A rotary valve that carries paraffin must stay above 58 °C, and this cover closes it in, 200 a year. The datum is the valve's axis on its flat bed, x right, y rearward; the bed runs from x -165 to 106 and y ±111. Inside turn a wheel of 157 mm diameter and, above it, a pipe union up to 84 high. A motor plate reaches x -135.5. The motor, 42 in diameter, rises through the roof at x -80. Three heated hoses, 22 thick and centred 12 above the bed, leave the axis at 202.5, 225 and 247.5 degrees; a fourth leaves along +x at a height of 76. Leads enter at the front. A 60 W heating mat of 122 x 144 goes under the roof. Foam lagging 8 thick is glued on outside. The cover must drop on and lift off with the hoses in place.

The cover's own heating mat is on its roof, so the walls have to carry heat down; 1.5 mm aluminium does that far better than stainless sheet. It is a laser-cut, folded box, open below, 227 x 167 x 102. Inside, it clears the wheel by about 3.5 mm at front and rear and the motor plate by 6. The roof leaves some 16 mm above the union for the mat and air. A 44 mm hole passes the motor. All four hose openings are notches open at the bottom edge, so the box drops over hoses already coupled. The one at 225 degrees is 42 wide, because that hose crosses the sheet and its lagging at a slant, which takes 40.6. Two lips near opposite corners turn outward onto the bed for one M4 screw each. They are bent first, while the blank is flat.

CAD program (FreeCAD, mm):

```python
"""Selector hood. About the selector's axis, on the bed. It drops over the motor and the four heated hoses."""

import FreeCAD as App
import Part
from FreeCAD import Vector
from math import cos, radians, sin

DOWN = Vector(0, 0, -1)
SIDES = (-1, 1)

M4_CLEAR = 4.5
SHEET = 1.5
BEND = 1.5
FOLD = SHEET + BEND
TUBE_H = 20
BAND_Z = 690
MID_RAIL_Z = BAND_Z + SHEET + TUBE_H / 2
PARTITION_Z = MID_RAIL_Z + TUBE_H / 2 + SHEET
LEAD_HOLE = 20
HOSE_D = 22
HOSE_ROOM = 26
PILLAR_L = 51.5
BED_T = 5
BED_Z = PARTITION_Z + PILLAR_L
STATOR_H = 24
DISC_T = 5
ROTOR_H = 18
STATOR_Z = BED_Z + BED_T
DISC_Z = STATOR_Z + STATOR_H
ROTOR_Z = DISC_Z + DISC_T
GENEVA_Z = ROTOR_Z + ROTOR_H
CENTRES = 80
ROTOR_BOSS = (26, 10)
HOOD_X = (-143, 84)
HOOD_Y = 83.5
HOOD_H = 102
HOOD_LIP = (48, 22)
HOOD_LIP_Y = 48
HOOD_SCREWS = [(x + side * 12, -side * HOOD_LIP_Y) for side, x in zip(SIDES, HOOD_X)]
HOOD_NOTCHES, SIDE_NOTCH, NOTCH_H, HOOD_LEADS_AT = ((-36, 30), (-87, 42)), (-61, 30), 25, (60, 16)  # place and width, where the hoses pass aslant
REACH = 2 * SHEET  # of a cutter, to each side of the face it starts from


def hole(centre, d, axis):
    return Part.makeCylinder(d / 2, 2 * REACH, centre - axis * REACH, axis)


def flange(root, out, up, width, leg, wider=0):
    """Folds a flange on the edge of a flat. root: the middle of that edge on the inside face; out: the way the flat runs; up: the side it folds to; leg: outside length."""
    along = out.cross(up)

    def at(u, v, half):
        return root + out * u + up * v - along * half

    def on_bend(r, angle):
        return at(r * sin(radians(angle)), BEND - r * cos(radians(angle)), width / 2)

    inner = [on_bend(BEND, angle) for angle in (0, 45, 90)]
    outer = [on_bend(FOLD, angle) for angle in (90, 45, 0)]
    bend = Part.Wire([
        Part.Arc(*inner).toShape(),
        Part.LineSegment(inner[2], outer[0]).toShape(),
        Part.Arc(*outer).toShape(),
        Part.LineSegment(outer[2], inner[0]).toShape(),
    ])
    half = width / 2 + wider
    corners = [(BEND, BEND), (FOLD, BEND), (FOLD, leg - SHEET), (BEND, leg - SHEET), (BEND, BEND)]
    straight = Part.makePolygon([at(u, v, half) for u, v in corners])
    return [Part.Face(bend).extrude(along * width), Part.Face(straight).extrude(along * 2 * half)]


def tab(shape, edge, out, up, width, leg):
    """Folds up part of an edge between two reliefs. edge: the tab's middle on the outside face, at the outside size."""
    x = edge.x - REACH
    reliefs = [Part.makeBox(2 * REACH, width + 2, 2 * FOLD, Vector(x, edge.y - width / 2 - 1, edge.z - FOLD))]
    for side in SIDES:
        y = edge.y + side * (width / 2 + 1)
        low, high = edge.z - FOLD, edge.z + FOLD + 1
        slot = Part.Wire([
            Part.LineSegment(Vector(x, y - 1, low), Vector(x, y - 1, high)).toShape(),
            Part.Arc(Vector(x, y - 1, high), Vector(x, y, high + 1), Vector(x, y + 1, high)).toShape(),
            Part.LineSegment(Vector(x, y + 1, high), Vector(x, y + 1, low)).toShape(),
            Part.LineSegment(Vector(x, y + 1, low), Vector(x, y - 1, low)).toShape(),
        ])
        reliefs.append(Part.Face(slot).extrude(Vector(2 * REACH, 0, 0)))
    for relief in reliefs:
        shape = shape.cut(relief)
    return shape.multiFuse(flange(edge - out * FOLD + up * SHEET, out, up, width, leg)).removeSplitter()


def pan(us, vs, h):
    """A flat at height h between the outside sizes us and vs, with flanges down to the bed."""
    u0, u1, v0, v1 = us[0] + FOLD, us[1] - FOLD, vs[0] + FOLD, vs[1] - FOLD
    u, v, z = (u0 + u1) / 2, (v0 + v1) / 2, h - SHEET
    flat = Part.makeBox(u1 - u0, v1 - v0, SHEET, Vector(u0, v0, z))
    edges = (
        (Vector(u0, v, z), Vector(-1, 0, 0), v1 - v0),
        (Vector(u1, v, z), Vector(1, 0, 0), v1 - v0),
        (Vector(u, v0, z), Vector(0, -1, 0), u1 - u0),
        (Vector(u, v1, z), Vector(0, 1, 0), u1 - u0),
    )
    flanges = []
    for middle, out, width in edges:
        flanges += flange(middle, out, DOWN, width, h, wider=BEND - 0.25)
    return flat.multiFuse(flanges).removeSplitter()


SWIVEL_H = 19
HOOD_OUTLET = GENEVA_Z + ROTOR_BOSS[1] + SWIVEL_H - STATOR_Z


def notch(place, wide, plane, high=NOTCH_H):
    box = Part.makeBox(wide, 2 * high, 2 * REACH, Vector(place - wide / 2, -high, -REACH))
    corners = [e for e in box.Edges if e.BoundBox.ZLength > REACH]
    return box.makeFillet(min(wide / 2, high / 2, HOSE_D / 2), corners).transformed(plane.toMatrix())


front = App.Placement(Vector(0, -HOOD_Y, 0), App.Rotation(Vector(1, 0, 0), 90))
left, right = [App.Placement(Vector(x, 0, 0), App.Rotation(Vector(1, 1, 1), 120)) for x in HOOD_X]

hood = pan(HOOD_X, (-HOOD_Y, HOOD_Y), HOOD_H)
for side, x in zip(SIDES, HOOD_X):
    hood = tab(hood, Vector(x - side * SHEET, -side * HOOD_LIP_Y, 0), DOWN, Vector(side, 0, 0), *HOOD_LIP)

cuts = [hole(Vector(x, y, 0), M4_CLEAR, Vector(0, 0, 1)) for x, y in HOOD_SCREWS]
cuts.append(hole(Vector(-CENTRES, 0, HOOD_H), 44, Vector(0, 0, 1)))
for place, wide in HOOD_NOTCHES:
    cuts.append(notch(place, wide, front))
cuts.append(hole(Vector(HOOD_LEADS_AT[0], -HOOD_Y, HOOD_LEADS_AT[1]), LEAD_HOLE, Vector(0, 1, 0)))
cuts.append(notch(*SIDE_NOTCH, left))
cuts.append(notch(0, HOSE_ROOM, right, HOOD_OUTLET + HOSE_ROOM / 2))
for cutter in cuts:
    hood = hood.cut(cutter)

result = hood.removeSplitter()
Part.show(result)
```
